In a drone's outrunner motor the rotating bell hangs on this shaft. The propeller is fixed to the bell, so drive torque doesn't pass through here, but lift does.

Heights from the lower bearing's underside, z = 0:
- Two ball bearings, bore 3.175 mm, at z = 0 to 3.57 and 17.73 to 21.3. The shaft must slide through both at assembly.
- The bell's hole, 3.15 mm, runs from z = 21.6 to a flat floor at z = 28.5. The reamer doesn't finish the last millimetre. The joint is permanent.
- An E-clip DIN 6799 of size 2.3, 0.6 mm thick, bears against the lower bearing from below. A recess 8 mm wide and 4 mm deep is free for it.
- The distance from hole floor to clip sets a spring washer's preload of 3 N.
- Lift 9.7 N; up to 9,400 rpm; outdoors.
- 20,000 a year.

One diameter has to slide in the bearings and press into the bell. 3.170 mm does both: 0.005 mm under the bearings' bore and 0.02 mm over the bell's hole. That calls for grinding. I take 420 stainless, which hardens and resists rust outdoors, turn the ends and groove, harden it, and grind it centreless.

The shaft is 30.4 mm long. Its top end is to land on the hole's flat floor, so that no setting gauge is needed to place the clip, and that end face is held to 0.035 mm each way. Over the last 1.5 mm the nose narrows to 2.4 mm, to clear the part of the hole that the reamer leaves: it measures 2.91 mm where the reamed part ends. A taper only 1 mm long starts at the full 3.17 mm just there. In a hole drilled 3.0 mm it jams about 0.2 mm before the end face lands, the clip sits that much too low and the spring washer loses preload.

The groove is 2.3 mm across and 0.7 wide, with its lower wall at z = -0.6. Lift and preload together give 12.7 / 4.15 mm² = 3 MPa there. Below it 1.3 mm of shaft remains to back the clip, and the end is chamfered 0.2 mm for the bearings.

The part in CadQuery (millimetres):

```python
"""Motor shaft."""

import cadquery as cq

BEARING_BORE = 3.175
SHAFT_D = BEARING_BORE - 0.005  # g5: slides through the inner rings
SHAFT_TOP = 28.5
SHAFT_TAIL = 1.9
SHAFT_NOSE_D, SHAFT_NOSE_L = 2.4, 1.5  # the nose passes the end of the reamed part; 1 long, it jams there
CLIP_GROOVE = 2.3
CLIP_GROOVE_W = 0.7
CLIP_T = 0.6


def turned_part(profile):
    """A solid of revolution about z, from (radius, z) points."""
    return cq.Workplane("XZ").polyline(profile).close().revolve(360, (0, 0), (0, 1))


def make_motor_shaft():
    r, lower, upper = SHAFT_D / 2, -CLIP_T, CLIP_GROOVE_W - CLIP_T
    return turned_part([(0, -SHAFT_TAIL), (r - 0.2, -SHAFT_TAIL), (r, 0.2 - SHAFT_TAIL), (r, lower), (CLIP_GROOVE / 2, lower), (CLIP_GROOVE / 2, upper), (r, upper),
                        (r, SHAFT_TOP - SHAFT_NOSE_L), (SHAFT_NOSE_D / 2, SHAFT_TOP), (0, SHAFT_TOP)])


result = make_motor_shaft()
```
